- One of four corner legs on a 24 g walking toy that also throws itself over and back.
- Datum: its upright hip axis; x outboard, y aft, z from the floor.
- Hip: 2.4 mm holes, below from z 17.85 down to 13.4 in the chassis, above from z 23.15 up in a cover. The cover goes on last, over six legs at once.
- Drive: a link with a 2.4 mm wide eye, z 18.2 to 19.9, sits 4.7 mm inboard. It moves 1.25 mm each way along y and swings the leg 15°.
- The leg leaves the body level, at z 20.5, and stands on the floor well aft of the hip.
- On its back the toy must not settle level; the other corner legs end at z 33, and the two middle legs, 13.5 mm forward of this hip, at z 46.
- Hand load: 15 N inward at the foot.
- Indoor floors; 100,000 a year.

The leg must hinge, be driven and prop the toy up when it lies on its back, all in one PC moulding. Its faceted sections slope away from their widest line, where a plain two-plate mould parts.

A 3.8 mm hub carries a 2.2 mm peg at each end. The lower one reaches 4.3 mm below the hub, so the leg stands by itself until the cover comes down; the upper needs only 2 mm. An inboard arm drops a third peg into the link's eye.

The foot stands 18.6 mm out and 10.5 mm aft. The spike rises to z 39.3 and leans aft, over 6 mm taller than on the other corner legs. The middle legs are taller still, so on its back the toy tips off them toward nose or tail; toward the tail this spike lands first, on one side only, and the toy lies tilted.

The arm is 4.6 mm high × 3.6 mm thick. With 2.9 × 2.7 mm at the knee, 6 N at the foot would give 6 × 20.5/2.3 = 53 MPa, and the foot's offset aft would bring it to yield, far short of the 15 N. At its full size 15 N gives 15 × 20.5/8.0 = 38 MPa, or about 48 with the offset, and PC yields at about 60. The arm stays 0.2 mm within the hub's height at top and bottom, so it clears the sockets. The shin leans aft and outward, 22.5 mm long over 19 mm of height, which raises its stress (22.5/19)² = 1.4 times. With 2.7 × 2.2 mm at z 7 it would reach 15 × 7/1.7 × 1.4 = 86 MPa, and with 4.3 × 3.0 mm at z 19, 15 × 19/5.8 × 1.4 = 69 MPa, both past yield. So it is 3.4 × 2.8 mm at z 7, 4.2 × 3.2 mm at z 14 and the arm's 4.6 × 3.6 mm at z 19, where 15 × 19/8.0 × 1.4 = 50 MPa is left. The knee is 3.8 mm thick, to take in the arm's end. A first moulding is to be loaded with 15 N at the foot, in its sockets, which tries the pegs too.

CAD program (FreeCAD, mm):

```python
"""Left rear leg. When the bug, on its back, tips off its middle legs toward the tail, the tall spike lands first."""

import math

import FreeCAD as App
import Part
from FreeCAD import Vector

HIP_Z = 20.5  # mid-height of the arm and the hub
TILLER = 4.7  # inboard lever of a corner leg
# Shin and arm are sized for 15 N inward at the foot
REAR_SHIN = [(0.0, 18.6, 0.8, 0.7), (7.0, 16.7, 1.7, 1.4), (14.0, 14.5, 2.1, 1.6), (19.0, 12.5, 2.3, 1.8)]
CORNER_KNEE = [REAR_SHIN[-1], (20.9, 11.8, 2.4, 1.9), (22.2, 11.1, 1.9, 1.65)]  # takes in the arm's end
TALL_SPIKE = [CORNER_KNEE[-1], (27.0, 11.5, 1.45, 1.1), (32.0, 12.1, 1.1, 0.9), (36.0, 13.2, 0.8, 0.7), (39.3, 14.3, 0.6, 0.6)]
REAR_TOE = 10.5
TALL_LEAN = 2.9
CORNER_ARM = [(x, HIP_Z, 2.3, 1.8) for x in (0.0, 11.6)]  # a push on the foot bends it alike all along
BARB = ((8.0, 1.5), (10.5, 1.6))  # root: z, half height; tip: z, reach from the shin
KNEE_BOSS_R = 1.0
LEAD_IN = 0.3
PEG = 2.2
PEG_FOOT = 13.7
CORNER_PEG_TOP = 25.0
CORNER_HUB_R, CORNER_HUB_H = 1.9, 2.5
TILLER_R, TILLER_Z, LINK_PEG = 1.6, (20.2, 23.0), 2.2
TILLER_ARM = [(x, sum(TILLER_Z) / 2, 1.35, half) for x, half in ((-TILLER, 1.45), (0.0, 1.55))]
LINK_Z = (18.2, 19.9)


def post(at, d, z0, z1):
    """A round boss of diameter d from z0 up to z1."""
    return Part.makeCylinder(d / 2, z1 - z0, Vector(*at, z0))


def peg(at, d, root, tip):
    """An upright peg with a lead-in at its tip."""
    way = math.copysign(1, tip - root)
    axis = Vector(0, 0, way)
    shank = Part.makeCylinder(d / 2, abs(tip - root) - LEAD_IN, Vector(*at, root), axis)
    end = Part.makeCone(d / 2, d / 2 - LEAD_IN, LEAD_IN, Vector(*at, tip - way * LEAD_IN), axis)
    return shank.fuse(end)


def lofted(sections, ruled=False):
    """A solid through closed polygons, each given by its corners."""
    wires = [Part.makePolygon([Vector(*p) for p in points + points[:1]]) for points in sections]
    return Part.makeLoft(wires, True, ruled, False, 8)


def row_at(rows, s):
    """The row at s on smooth curves through the given rows, which never overshoot them."""
    rates = [[(v - u) / (b[0] - a[0]) for u, v in zip(a, b)] for a, b in zip(rows, rows[1:])]
    slopes = [rates[0], *([2 * p * q / (p + q) if p * q > 0 else 0 for p, q in zip(a, b)] for a, b in zip(rates, rates[1:])), rates[-1]]
    k = max(0, min(sum(r[0] <= s for r in rows), len(rows) - 1) - 1)
    h = rows[k + 1][0] - rows[k][0]
    t = (s - rows[k][0]) / h
    weights = ((1 + 2 * t) * (1 - t) ** 2, t * t * (3 - 2 * t), t * (1 - t) ** 2 * h, t * t * (t - 1) * h)
    return [sum(w * v for w, v in zip(weights, column)) for column in zip(rows[k], rows[k + 1], slopes[k], slopes[k + 1])]


def blade_corners(a, b):
    """A faceted section, a wide and b thick to each side, with draft from its widest line."""
    half = [(a, 0), (a - 0.05 * b, 0.45 * b), (0.4 * a, b)]
    half += [(-u, v) for u, v in half[::-1]]
    return half + [(u, -v) for u, v in half[-2:0:-1]]


def blade(rows, y0=0.0, y1=0.0):
    """An upright part of a leg; its middle runs from y0 at the first row to y1 at the last."""
    z0, z1 = rows[0][0], rows[-1][0]
    return lofted([[(x + u, y0 + (y1 - y0) * (z - z0) / (z1 - z0) + v, z) for u, v in blade_corners(a, b)] for z, x, a, b in rows])


def arm(rows):
    return lofted([[(x, v, z + u) for u, v in blade_corners(a, b)] for x, z, a, b in rows])


def knee_bosses(knee):
    z, x, _, b = knee[1]
    r_tip, r_root = KNEE_BOSS_R - 0.4, KNEE_BOSS_R + 0.2
    core = Part.makeCylinder(r_root, 2 * (b - 0.5), Vector(x, -b + 0.5, z), Vector(0, 1, 0))
    ends = [Part.makeCone(r_root, r_tip, 0.75, Vector(x, side * (b - 0.5), z), Vector(0, side, 0)) for side in (-1, 1)]
    return core.fuse(ends[0]).fuse(ends[1])


def barb(shin, toe):
    (root_z, root_h), (tip_z, reach) = BARB
    root, tip = row_at(shin, root_z), row_at(shin, tip_z)
    ends = [(root[1] - 0.3, root_z, root_h, 0.7), (tip[1] - tip[2] - reach, tip_z, 0.35, 0.45)]
    return lofted([[(x, toe * (1 - (z + u) / shin[-1][0]) + v, z + u) for u, v in blade_corners(a, b)] for x, z, a, b in ends], True)


def pivot():
    """A corner leg's hub, with a peg above and below."""
    hub = post((0, 0), 2 * CORNER_HUB_R, HIP_Z - CORNER_HUB_H, HIP_Z + CORNER_HUB_H)
    for tip in (PEG_FOOT, CORNER_PEG_TOP):
        hub = hub.fuse(peg((0, 0), PEG, HIP_Z, tip))
    return hub


shin = REAR_SHIN
toe = REAR_TOE
spike = TALL_SPIKE
lean = TALL_LEAN

leg = blade(shin, toe, 0)
leg = leg.fuse(blade(CORNER_KNEE))
leg = leg.fuse(blade(spike, 0, lean))
leg = leg.fuse(barb(shin, toe))
leg = leg.fuse(knee_bosses(CORNER_KNEE))
leg = leg.fuse(arm(CORNER_ARM))
leg = leg.fuse(pivot())
leg = leg.fuse(arm(TILLER_ARM))
leg = leg.fuse(post((-TILLER, 0), 2 * TILLER_R, *TILLER_Z))
leg = leg.fuse(peg((-TILLER, 0), LINK_PEG, TILLER_Z[0], LINK_Z[0] + 0.05))

result = leg.removeSplitter()
Part.show(result)
```
